- Job: the fixed border around four removable hatches on a mining dozer's deck. It shields their edges from falling rock.
- Datum: front of the nose, on the centreline; x runs rearward.
- Walls below, outer faces: ±290 mm from x 0 to 517, then ±475 to x 2,909. All are 15 thick with level tops.
- An inner ledge, level with the wall tops, runs under every hatch edge and between the hatches.
- Hatches (x, half width): 20 to 569, 266; 587 to 1,718, 455; 1,736 to 2,444, 455; 2,462 to 2,888, 455. Corner radius 35.
- The hatches' top faces lie 12 above the ledge. Their screws let them shift 1 mm any way.
- Wet, gritty, stepped on.
- 20 a year.

The border has to lie level with the hatches, so it is 12 mm plate standing on the ledge and the wall tops. A lower border would leave hatch edges for rocks to catch.

It is laser-cut from S355, which welds readily to the walls. Each opening is 2.5 mm larger than its hatch all round. The hatch can shift 1 mm, so it still drops in when the weld has pulled the frame slightly.

That leaves bars only 13 mm wide between neighbouring hatches, and 17.5 mm along the hull's sides. Cut as loose strips, they would each have to be set out by hand. Cut as one piece, all four openings keep their places, and the ledge below carries the thin bars. The price is a large plate with big offcuts, which can go into smaller parts.

CAD program (CadQuery, mm):

```python
"""Deck frame. The front of the nose, x 0 in the brief, lies at x = 578 here; the underside is on z = 0."""

import cadquery as cq

DECK_T = 12
HULL_Y, NOSE_Y = 475, 290  # half widths
NOSE_X = 578
DECK_X = 1095
HULL_END = 3487
HATCH_R = 35
HATCH_GAP = 2.5
HATCHES = {"nose": (598, 1147, 266), "battery": (1165, 2296, 455),
           "electronics": (2314, 3022, 455), "motor": (3040, 3466, 455)}  # front, rear, half width


def hatch_opening(name):
    front, rear, half = HATCHES[name]
    return (
        cq.Workplane("XY", origin=((front + rear) / 2, 0, 0))
        .rect(rear - front + 2 * HATCH_GAP, 2 * (half + HATCH_GAP))
        .extrude(DECK_T)
        .edges("|Z")
        .fillet(HATCH_R + HATCH_GAP)
    )


def make_deck_frame():
    side = [(NOSE_X, NOSE_Y), (DECK_X, NOSE_Y), (DECK_X, HULL_Y), (HULL_END, HULL_Y)]
    frame = (
        cq.Workplane("XY")
        .polyline(side + [(x, -y) for x, y in reversed(side)])
        .close()
        .extrude(DECK_T)
        .edges("|Z")
        .filter(lambda e: abs(abs(e.Center().y) - NOSE_Y) < 0.1)
        .fillet(5)
    )
    for name in HATCHES:
        frame = frame.cut(hatch_opening(name))
    return frame


result = make_deck_frame()
```
